- Stops spilled drink from running down the light slot of a post into a robot's base, and lets the light's cable through.
- Datum: the slot's mouth, on the post's face.
- Slot: 8.2 mm wide to a depth of 2.1 mm, then 16.5 mm wide to 4.6 mm, narrowing to 8.7 mm at 8.5 mm.
- Cable: 2.5 mm round, 5.4 mm deep in the slot.
- A foam seal surrounds the post between the deck and 3.4 mm above it. The plug must close the slot within that height.
- Light covers stand on top of it, under 1 N.
- It is set in sealant. 300 a year.

The leak to fear is the joint between this plug and the foam outside the post. If they sat at different heights, water could pass one and get behind the other. So the plug is 3 mm thick and fits within the foam's 3.4 mm, with its top level with the foam's.

Silicone suits a slot with undercuts: it is pushed down from the post's top, gives way at the corners and takes silicone sealant well. I cut the slot's own outline from sheet, 0.2 mm larger all round, so that it grips before the sealant sets and doesn't sink under the light covers. The cable's hole is 2.5 mm, the same as the cable, and sealant closes what is left.

CAD program (FreeCAD, mm):

```python
"""Slot plug. Shuts a post's front slot round the light's lead, and carries the diffusers; drawn free."""

import FreeCAD as App
import Part
from FreeCAD import Vector

POST_DEPTH = 60
SLOT_W = 8.2
SLOT_LIP = 2.1
SLOT_DEPTH = 8.5
SLOT_SIDE = [(SLOT_W / 2, 0), (SLOT_W / 2, SLOT_LIP), (8.25, SLOT_LIP), (8.25, 4.6), (4.35, SLOT_DEPTH)]
TAPE_Y = 24.6
SLOT_PLUG_T, SLOT_PLUG_GRIP, TAPE_LEAD = 3, 0.2, 2.5


def holes(places, d):
    """Discs for round holes, as a sketch of their own."""
    circles = [Part.Circle(Vector(x, y, 0), Vector(0, 0, 1), d / 2) for x, y in places]
    return Part.Compound([Part.Face(Part.Wire(circle.toShape())) for circle in circles])


def mirrored(side):
    """A whole outline from its right side."""
    return side + [(-x, y) for x, y in reversed(side)]


points = [Vector(x, y, 0) for x, y in mirrored(SLOT_SIDE)]
outline = Part.Face(Part.makePolygon(points + points[:1]))
outline = outline.makeOffset2D(SLOT_PLUG_GRIP, join=2)
lead = holes([(0, POST_DEPTH / 2 - TAPE_Y)], TAPE_LEAD)

up = Vector(0, 0, SLOT_PLUG_T)
plug = outline.extrude(up).cut(lead.extrude(up))

result = plug
Part.show(result)
```
